- Shows the ratings of a vacuum robot drive on the outside of its motor housing, for as long as the drive lasts.
- The housing there is a plain cylinder, 155.9 mm across. 31.5 mm of its height is free, counted from the edge of a neighbouring band to the housing's end.
- That band is 165 mm across. The drive is pushed through a close opening when it is fitted, so the plate may not stand out beyond the band.
- The housing's wall is a vacuum wall and may not be drilled for the plate.
- Room air up to 50 °C; the drive is baked at 80 °C. No load.
- We need 300 a year.

With no holes allowed, the plate is glued, so it must lie close to the cylinder everywhere. A flat plate 60 mm long would stand off by √(78² + 30²) - 78 = 5.6 mm at its ends. I therefore roll it to the housing's radius, over an arc of 44°.

It is 21.5 mm high, which fits the 31.5 mm of free height with room to place it. At 0.5 mm thick it rolls easily and stays about 4 mm below the band, which takes the knocks when the drive goes through the opening.

The corners have a radius of 1.5 mm, since a sharp corner catches and starts to peel.

I laser cut it from 5052-H32 sheet, which needs no tool at 300 a year. It sits in room air, so it can be painted; light grey gives the text a plain ground.

The part in OpenSCAD (millimetres):

```openscad
// Rating plate. Rolled to the motor housing and glued on.
// z = 0 at the plate's lower edge, which lies 1 mm above the band's edge.

$fn = 96;

WIDE_FIT = 0.1;
HOUSING_D = 156;
LABEL_H = 21.5;
LABEL_T = 0.5;
LABEL_CORNER = 1.5;
LABEL_ARC = 44;

eps = 0.1;
label_r = (HOUSING_D - WIDE_FIT) / 2;

// Rounds the lower corner at the start of the arc, along the radius
module corner_cutter() {
    translate([label_r - 1, 0, 0])
        rotate([90, 0, 90])
            linear_extrude(LABEL_T + 2)
                difference() {
                    translate([-eps, -eps])
                        square(LABEL_CORNER + eps);
                    translate([LABEL_CORNER, LABEL_CORNER])
                        circle(LABEL_CORNER);
                }
}

module end_cutters() {
    corner_cutter();
    translate([0, 0, LABEL_H])
        mirror([0, 0, 1])
            corner_cutter();
}

module plate() {
    difference() {
        rotate_extrude(angle = LABEL_ARC, $fn = 720)
            translate([label_r, 0])
                square([LABEL_T, LABEL_H]);
        end_cutters();
        rotate(LABEL_ARC)
            mirror([0, 1, 0])
                end_cutters();
    }
}

plate();
```
